Two upright cheeks take a crane hook between them, and a round flange below carries the machine. This block joins cheeks and flange.

Datum: the flange's top face, on its centre; x along the cheeks.

- Flange: M10 threads at x = ±82, y = ±16.
- Cheeks: 195 mm long, standing on the flange, one on each side of the block. M8 screws at x = ±26 and ±64, z = 15, reach 17 mm past each cheek's inner face.
- Hook: 54 mm thick, and 58 mm at its round shank, which also stands between the cheeks. It needs at least 5 mm on each side between the cheeks, which may stand 70 mm apart at most.
- The hook's underside hangs 40 mm above the flange; stay under 38 mm.
- Load: 4.3 kN, from the flange up into the cheeks.
- Two a year, in dry halls.

The block's width sets the gap for the hook, whose shank is the thickest part: 58 + 2 x 5 = 68 mm at least. A block 65 mm wide would leave the shank only 3.5 mm on each side, 1.5 mm too little. At 70 mm, the most that the cheeks may stand apart, it leaves 6 mm. Bright flat bar 70 mm wide and 30 mm thick gives that with its faces as supplied, so I saw 195 mm off and only drill, counterbore and tap.

The pins that hang the cheeks on the hook must suit this width: I ask their designer for 100.4 mm between head and nut, 5 mm more than the present 95.4 mm.

S355 gives the M8 threads in the lifting path a sound hold. The load itself is light: shared by eight screws, 4.3 kN is 0.54 kN each, which the clamped faces carry by friction.

The screws decide the 30 mm height. The M8 threads then lie at mid-height with 11 mm of steel above and below. The M10 heads sink 11 mm, flush under the hook, and still clamp 19 mm. Each M8 hole is 22 mm deep, so opposite ones don't meet. Lengthways, about 5 mm of steel remain between the outer M8 holes and the M10 counterbores.

CAD program (OpenSCAD, mm):

```openscad
// Adapter block.

$fn = 96;

PITCH = 1.25;      // M8
CLEAR = 11;        // M10
COUNTERBORE = 18;  // M10
CHEEK_W = 195;
BLOCK_W = 70;
BLOCK_H = 30;
BLOCK_SCREWS = [164, 32];
CHEEK_SCREWS = [-64, -26, 26, 64];
BLOCK_Y = BLOCK_W / 2;
eps = 0.01;

// A blind hole down from the origin.
module drill(d, depth) {
    translate([0, 0, -depth])
        cylinder(d = d, h = depth + eps);
}

// A tapped hole for a screw that goes in by reach, with the room that the tap needs.
module tap(m, reach) {
    drill(m, round(reach + 3.5 * PITCH + 0.5));
}

module counterbore_hole(depth) {
    drill(CLEAR, BLOCK_H + eps);
    drill(COUNTERBORE, depth);
}

module corners(x, y, z = 0) {
    for (a = [-1, 1], b = [-1, 1])
        translate([a * x, b * y, z])
            children();
}

module block() {
    difference() {
        translate([-CHEEK_W / 2, -BLOCK_Y, 0])
            cube([CHEEK_W, BLOCK_W, BLOCK_H]);

        corners(BLOCK_SCREWS[0] / 2, BLOCK_SCREWS[1] / 2, BLOCK_H)
            counterbore_hole(11);

        for (x = CHEEK_SCREWS, side = [-1, 1])
            translate([x, side * BLOCK_Y, BLOCK_H / 2])
                rotate([-90 * side, 0, 0])
                    tap(8, 17);
    }
}

block();
```
